A cross shaft that raises a mower's cutting heads turns in two plain bushes, one above each frame rail, and this part holds a bush. From the middle of the rail's top face, the shaft's axis crosses 114 mm above; the rail is 25 mm wide and has M6 bolts 20 mm ahead and behind; the bush, 36 mm in diameter, enters from the inboard side until its flange meets a face 14 mm outboard. On one side of the machine an angle sensor is fixed to that same face by two M3 screws, 7 mm either side of the middle and 43 above the rail. Heads dropping into their straps load each bush with 190 N down and 230 N rearward, in rain and clippings; 1,000 are wanted a year, the same for both sides.

An upright plate with a foot does this, so I fold one angle from 3 mm 5052-H32. It is 64 mm wide, which leaves 12 mm beyond each foot bolt's centre and 14 mm of metal beside the 36 mm bore.

The plate stands just outboard of the rail, so the downward load hardly bends the foot. The rearward load lifts it at the front bolt: (230 × 114 − 190 × 32) / 52 = 390 N, 15.5 mm from the plate, is at most 160 MPa over 38 mm³. Yield is about 190.

The bush is a push fit in the bore, with its flange on the inboard face. The plate runs 28 mm above the axis, and its top corners are rounded at 20 mm.

Both sides get the two M3 threads, though only one carries the sensor. The part is symmetrical fore and aft, so turning it round makes the other hand.

The model, in FreeCAD:

```python
"""Lift support."""

import FreeCAD as App
import Part
from FreeCAD import Vector

SIDES = (-1, 1)
CLEAR = {3: 3.4, 4: 4.5, 5: 5.5, 6: 6.6}  # clearance holes
GAUGE = 3
RAIL = 25
RAIL_X = 305
FRAME_Z = 161
HALL, HALL_SCREW = (24, 10, 48), (7, 8)  # sensor case; its screws from its middle and from its lower end
LIFT_Z = 275
REEL_HUB = 42
SUPPORT_X = 319
BUSH_D = 36

LIFT_SENSOR_Z = LIFT_Z - REEL_HUB / 2 - 10 - HALL[2] + HALL_SCREW[1]


def fillet_at(shape, radius, *middles):
    """Round the edges that have their middles at these points."""
    edges = [e for e in shape.Edges if any(e.CenterOfMass.distanceToPoint(m) < 1e-4 for m in middles)]
    return shape.makeFillet(radius, edges)


def make_lift_support():
    """The origin lies on the rail's top, under the shaft."""
    x, rise = SUPPORT_X + GAUGE - RAIL_X, LIFT_Z - FRAME_Z
    width, top = 64, rise + 28
    base = Part.makeBox(x + RAIL / 2, width, GAUGE, Vector(-RAIL / 2, -width / 2, 0))
    wall = Part.makeBox(GAUGE, width, top, Vector(x - GAUGE, -width / 2, 0))
    support = base.fuse(wall).removeSplitter()

    support = fillet_at(support, GAUGE, Vector(x - GAUGE, 0, GAUGE))
    support = fillet_at(support, 2 * GAUGE, Vector(x, 0, 0))
    support = fillet_at(support, 20, *[Vector(x - GAUGE / 2, s * width / 2, top) for s in SIDES])

    holes = [Part.makeCylinder(CLEAR[6] / 2, 3 * GAUGE, Vector(0, s * 20, -GAUGE)) for s in SIDES]
    across = Vector(1, 0, 0)
    holes.append(Part.makeCylinder(BUSH_D / 2, 3 * GAUGE, Vector(x - 2 * GAUGE, 0, rise), across))
    for s in SIDES:
        at = Vector(x - 2 * GAUGE, s * HALL_SCREW[0], LIFT_SENSOR_Z - FRAME_Z)
        holes.append(Part.makeCylinder(1.5, 3 * GAUGE, at, across))
    return support.cut(holes)


result = make_lift_support()
Part.show(result)
```
